A small photoelectric sensor, 10.8 mm thick, sits inside a folded channel of 1.5 mm stainless 304, and this piece gives its two M3 screws something to hold in. The screws are 25.4 mm apart on a line 3.3 mm below the channel's inner top face, and the bend between that face and the side wall has an inside radius of 1.5 mm. The screws are 14 mm long, and behind each the side wall has a 3.2 mm hole for its end. The sensor's lens is 4.5 mm from its mounting face and has to look up through a slot 7.5 mm from the side wall; the sensor weighs 12 g, its cable may get tugged, and 100 a year are needed.

Tapped M3 instead of drilled 3.2 mm, the wall of 1.5 mm would hold only three turns, too few for a screw that gets changed. A strip of 3 mm gives six, and it also sets the sensor 3 mm off the wall, which brings the lens under its slot: 3 + 4.5 = 7.5 mm.

I mill it from 304 flat bar, the channel's own material, so that it can be spot welded in. It is 36 × 12 mm, which leaves room for the welds beside and below the threads. The threads lie 3.2 mm from the upper edge, not in the middle, because the channel's top is so close; 0.1 mm remains there. A 1.2 mm chamfer round the welded face keeps the corner out of the bend, all but the bend's last 0.2 mm, which stands only 0.01 mm proud of the wall; the welding electrodes press that out, so the strip lies flat on the wall.

The part in CadQuery (millimetres):

```python
"""Nut strip. Spot welded into the channel by its face at z = 3; the chamfer makes room for the bend. The sensor lies on z = 0.
The screws' line is y = 0, and y points up: the channel's inner top face is at y = 3.3."""

import cadquery as cq

FINGER_T = 1.5  # the channel's sheet
SENSOR_PITCH = 25.4
SENSOR_DROP = 4.8  # from the channel's outer top face down to the screws
STRIP_L, STRIP_W, STRIP_T, STRIP_CHAMFER = 36, 12, 3, 1.2  # nut strip for the sensor's screws
STRIP_TOP = SENSOR_DROP - FINGER_T - 0.1
STRIP_THREADS = [(s * SENSOR_PITCH / 2, 0) for s in (-1, 1)]

strip = (
    cq.Workplane("XY")
    .center(0, STRIP_TOP - STRIP_W / 2)
    .rect(STRIP_L, STRIP_W)
    .extrude(STRIP_T)
    .edges("|Z")
    .fillet(2)
    .faces(">Z")
    .edges()
    .chamfer(STRIP_CHAMFER)
    .faces(">Z")
    .workplane(origin=(0, 0, 0))
    .pushPoints(STRIP_THREADS)
    .hole(3)
)

result = strip
```
